- Carries a magnetic code disc on the rear end of a motor shaft and guides a Ø2 rod that runs through the shaft at another speed.
- Datum: the shaft's rear face; distances rearward. The shaft is Ø6 with a Ø3.5 hole, 3 deep.
- Disc: bore 10, outside 29, 1.5 thick, 5 g. A fixed sensor's face lies at 4.35, and the disc must run 0.4 from it.
- The fixed bearing housing has a Ø13.02 bore up to 2.1, then opens to Ø30.4.
- On the rod, a Ø3.7 sleeve reaches forward to 2.9.
- 2,990 rpm. Hard reversals put about 0.03 N m on the disc, which must never shift its angle on the shaft.
- Quantity: 3,000 a year.

The disc's rear face belongs at 3.95, so its front face lies at 2.45. There the bush has a shoulder, Ø12.4 and 0.8 thick, which squares the disc and still turns inside the Ø13.02 housing bore with 0.3 of clearance. The disc is bonded on a Ø9.98 seat as long as the disc is thick.

The rod rubs in the bush, so I turn it from phosphor bronze; bronze also leaves the code's field alone. The Ø2.1 bore opens to Ø4.5 at the rear, where the rod's sleeve enters with 0.4 all round.

A Ø6 neck bears on the shaft's end and sets the sensor gap. The 2.5 long stem is Ø3.53, 0.03 over its hole. Turning tolerances can take away some 0.02 of that, and the rest still has to hold the disc's angle.

The part in CadQuery (millimetres):

```python
"""Magnet bush.

z = 0 is the motor shaft's rear face and +z points forward, into the shaft, so the brief's distances are -z here.
A name that ends in _Z is a station, counted forward from the actuator's rear face; the shaft's rear face is at SHAFT_Z.
"""

import cadquery as cq

BAND_Z = 12
LEAD, BREAK = 0.3, 0.2  # lead-in chamfer and broken edge
SLIP = 0.02
TIGHT = 0.03  # added to the stem's diameter, as its short press fit alone holds a reversing load
ROTOR_BEARING = (6, 13, 5)
SHAFT_Z = 16.3
PILOT_RING_H = 1
BUSH_D = 3.5
BUSH_L = 2.5
BUSH_BORE = 2.1
CODE_DISC = (10, 29, 1.5)
CODE_CHIP_T = 0.95
CODE_GAP = 0.4
CODE_SEAT_D, CODE_SEAT_T, STEM_ROOM_D = 12.4, 0.8, 4.5
SEAT_Z = BAND_Z - PILOT_RING_H


def contour(origin, *corners):
    """A closed half section as (radius, z), from corners (diameter, station[, chamfer]); z = 0 lies at the station origin."""
    points, out = [cq.Vector(c[0] / 2, c[1] - origin) for c in corners], []
    for k, corner in enumerate(corners):
        here, neighbours = points[k], (points[k - 1], points[(k + 1) % len(points)])
        out += [here + (n - here).normalized() * corner[2] for n in neighbours] if len(corner) > 2 else [here]
    return [(round(p.x, 4), round(p.y, 4)) for p in out]


CODE_Z = SEAT_Z + CODE_CHIP_T + CODE_GAP
CODE_SEAT_Z = CODE_Z + CODE_DISC[2]
MAGNET_BUSH = contour(SHAFT_Z, (CODE_DISC[0] - SLIP, CODE_Z, LEAD), (CODE_DISC[0] - SLIP, CODE_SEAT_Z), (CODE_SEAT_D, CODE_SEAT_Z), (CODE_SEAT_D, CODE_SEAT_Z + CODE_SEAT_T),
                      (ROTOR_BEARING[0], CODE_SEAT_Z + CODE_SEAT_T), (ROTOR_BEARING[0], SHAFT_Z), (BUSH_D + TIGHT, SHAFT_Z), (BUSH_D + TIGHT, SHAFT_Z + BUSH_L, BREAK),
                      (BUSH_BORE, SHAFT_Z + BUSH_L, BREAK), (BUSH_BORE, CODE_SEAT_Z), (STEM_ROOM_D, CODE_SEAT_Z), (STEM_ROOM_D, CODE_Z))

bush = cq.Workplane("XZ").polyline(MAGNET_BUSH).close().revolve(360, (0, 0, 0), (0, 1, 0))

result = bush
```
